Design the hub that carries a track sprocket and takes torque from a gearbox shaft. Distances run outward from the gearbox's face.

- Shaft: 14 mm, ending at 34 mm, with a 5 x 5 x 25 mm key centred at 19.5 mm that stands 2 mm above the shaft.
- Gearbox pilot: 55 mm across, round the shaft, standing out to 3 mm. It doesn't turn.
- Bearing: 25 mm bore, from 8 to 28.6 mm. The hub must hold its inner ring both ways.
- Seal: a lip for a 32 mm shaft, between 29 and 36 mm.
- The fixed housing ends at 37.5 mm.
- Sprocket: its flat seat is at 45.5 mm, with a 70.2 mm centring bore. Six M5 countersunk studs on a 56 mm circle point outward; their heads are 11.2 mm across.

Peak torque is 20 N m. A kerb puts 2.7 kN on the wheel at 35.5 mm. Dirt and rain outside the seal. 400 a year.

Everything that matters here is concentric, so the hub is turned from C45 bar. The key loads it only lightly: 20 N m at 7 mm radius is 2.9 kN on 20 x 2 mm, about 71 MPa.

The bearing's seat is 25.01 mm, a light press, because the inner ring turns with the load on it. The step to 32 mm at 28.6 mm stops the ring on one side, and a circlip groove at 8 mm holds the other. The same 32 mm step is the seal's running surface.

The flange starts at 38.5 mm, 1 mm clear of the housing. It is 70 mm across, to centre the sprocket and leave metal outside the stud heads, and 7 mm thick. The studs are countersunk from behind, so nothing rubs on the housing.

The keyway is broached right through the 14 mm bore. A 20 mm relief, 11 mm deep, opens the outer end, so the broach has a shorter cut and runs out freely. The keyway's corners lie 9.63 mm from the axis: the relief's wall, at 10 mm, clears them by 0.37 mm, where the broach would nick that of a 19 mm relief by 0.13 mm.

The model, in build123d:

```python
"""Drive hub."""

from build123d import *

LEAD_IN = 0.5
STUDS, STUD_CIRCLE = 6, 56
SHAFT_D = 14
KEY_B = 5
KEYWAY_HUB = 2.3
HUB_BEARING, BEARING_Z = (25, 52, 20.6), 8  # 3205-2RS, two rows; the outer row's pressure line meets the axis under the track's middle
SEAL = (32, 45, 7)
HUB_START, HUB_FLANGE_Z, HUB_FLANGE_D, HUB_FLANGE_T = 4, 38.5, 70, 7
HUB_SEAT = HUB_BEARING[0] + 0.01
HUB_SHOULDER, HUB_END = BEARING_Z + HUB_BEARING[2], HUB_FLANGE_Z + HUB_FLANGE_T
HUB_RELIEF_D, HUB_RELIEF_DEPTH = 20, 11  # wider than the keyway's corners, so that the broach runs out freely
CLIP_GROOVE_D = 23.9
CLIP_GROOVE_W = 1.3
STUD_THREAD = 5
STUD_HEAD = 11.2


def half_section(points):
    """The closed outline (radius, z) of a turned piece, in the plane XZ."""
    with BuildSketch(Plane.XZ) as section:
        with BuildLine():
            Polyline(*points, close=True)
        make_face()
    return section.sketch


def hub_outline():
    """Radius and z of the bearing seat, the seal's land and the flange."""
    seat, land, flange, c = HUB_SEAT / 2, SEAL[0] / 2, HUB_FLANGE_D / 2, LEAD_IN
    return [
        (seat - c, HUB_START), (seat, HUB_START + c), (seat, HUB_SHOULDER), (land - c, HUB_SHOULDER), (land, HUB_SHOULDER + 1.4), (land, HUB_FLANGE_Z),
        (flange - c, HUB_FLANGE_Z), (flange, HUB_FLANGE_Z + c), (flange, HUB_END - c), (flange - c, HUB_END),
    ]


bore = SHAFT_D / 2
with BuildPart() as hub:
    revolve(half_section([(bore, HUB_START + LEAD_IN), (bore + LEAD_IN, HUB_START), *hub_outline(), (bore, HUB_END)]), Axis.Z)
    with Locations((0, 0, HUB_END)):
        CounterSinkHole(HUB_RELIEF_D / 2, HUB_RELIEF_D / 2 + LEAD_IN, HUB_RELIEF_DEPTH, 90)
    with BuildSketch(Plane.XY.offset(BEARING_Z)):  # circlip groove
        Circle(HUB_SEAT)
        Circle(CLIP_GROOVE_D / 2, mode=Mode.SUBTRACT)
    extrude(amount=-CLIP_GROOVE_W, mode=Mode.SUBTRACT)
    with Locations((0, 0, HUB_START)):  # keyway, DIN 6885
        Box(bore + KEYWAY_HUB, KEY_B, HUB_END - HUB_RELIEF_DEPTH - HUB_START, align=(Align.MIN, Align.CENTER, Align.MIN), mode=Mode.SUBTRACT)
    with Locations(Pos(0, 0, HUB_FLANGE_Z) * Rot(X=180)):
        with PolarLocations(STUD_CIRCLE / 2, STUDS):
            CounterSinkHole(STUD_THREAD / 2, STUD_HEAD / 2, HUB_FLANGE_T, 90)

result = hub.part
```
